One plain bearing is to serve three places in an oven door: both hinge pins and the handle's spindle. That makes 6,000 a year.

The seat is the same everywhere: a 16 mm reamed hole in a 10 mm steel plate, behind 1.2 mm door sheet with a 16.5 mm hole. Pins and spindle measure 11.9 mm.

At the lower hinge the door rests on a fixed plate through this bearing, with 1.5 mm between door and plate. The weight is 200 N, and the sideways load is up to 250 N on the 12 mm of pin that stands above the plate. At the handle, the lever's back is 1.7 mm in front of the sheet and the spindle's shoulder 11.9 mm behind the sheet's front face.

Nobody will oil it, and the door gets warm.

Phosphor bronze runs on steel pins without regular oiling and stands the warmth, which rules out most plastics. The bush is turned, drilled and reamed in one chucking, so that bore and outside run true to each other.

The outside is 16.05 mm, a press fit in the 16 mm seat. The bore is reamed to 12 mm, and pressing the bush in closes it by about 0.04 mm. That leaves the 11.9 mm pins about 0.06 mm of play, with which they still turn freely. The body is 11.5 mm long: it passes the 11.2 mm of sheet and plate and stops 0.4 mm short of the spindle's shoulder.

A collar 22 mm across and 1.5 mm thick fills the gap at the hinge and carries the door. Its face has 267 mm², so 200 N gives 0.75 MPa. At the handle the same collar leaves 0.2 mm to the lever. Sideways, 250 N on about 12 x 11.5 mm is 1.8 MPa, which is light for bronze.

The part in FreeCAD (millimetres):

```python
"""Bush."""

import FreeCAD as App
import Part
from FreeCAD import Vector

TIGHT = 0.05
AXLE, BUSH_D, BUSH_L, COLLAR_D, COLLAR = 12, 16, 11.5, 22, 1.5

collar = Part.makeCylinder(COLLAR_D / 2, COLLAR, Vector(0, 0, -COLLAR))
bush = Part.makeCylinder((BUSH_D + TIGHT) / 2, BUSH_L)
top_edges = [e for e in bush.Edges if e.BoundBox.ZMin > BUSH_L / 2]
bush = bush.makeChamfer(0.5, top_edges)
bore = Part.makeCylinder(AXLE / 2, COLLAR + BUSH_L + 2, Vector(0, 0, -COLLAR - 1))

result = collar.fuse(bush).cut(bore).removeSplitter()
Part.show(result)
```
